The tiger's open mouth needs two upper fangs that read clearly from the back of a hall. They stand on the underside of the snout, 230 mm apart, pointing out of the skin.

The snout is thin gas-filled film, so it gives under a finger. At each fang its surface curves at a radius of about 260 mm. Nothing may pierce or chafe it. The fang has to keep its shape when the envelope is half filled, and it must be harmless if it brushes a spectator. It hangs far from the figure's centre of lift, so keep it as light as you can. There is no load beyond its own weight and a knock in handling. Yearly need: four. There is no money for a mould.

An inflated fang this small would need tiny seams and would droop at low pressure. Solid white rigid foam holds its shape and weighs next to nothing, and a round fang can simply be turned, which suits four a year.

The fang is 115 mm long on a 48 mm root. The flat root is glued to the film. Over 48 mm, the snout's 260 mm radius departs from flat by only 24² / (2 × 260) = 1.1 mm, and the soft skin takes that up, so the root needs no hollow.

The side is one long arc of 460 mm radius that swells about 4 mm outside a straight cone. That makes it look like a tooth and not a spike. The tip ends in an 8 mm flat, which is blunt enough for skin and spectators and does not crumble as a foam point would.

The part in build123d (millimetres):

```python
"""Upper fang."""

from build123d import *

FANGS = {"Upper": (48, 115, [("head", 7, angle, 0.85) for angle in (20, 340)]), "Lower": (36, 85, [("jaw", 1, angle, 0.5) for angle in (160, 200)])}  # root, length, places
FANG_TIP = 8


def make_fang(root, length):
    with BuildPart() as fang:
        with BuildSketch(Plane.XZ):
            with BuildLine():
                Polyline((FANG_TIP / 2, length), (0, length), (0, 0), (root / 2, 0))
                RadiusArc((root / 2, 0), (FANG_TIP / 2, length), -4 * length)
            make_face()
        revolve(axis=Axis.Z)
    return fang.part


result = [make_fang(root, length) for name, (root, length, _) in FANGS.items() if name == 'Upper'][0]
```
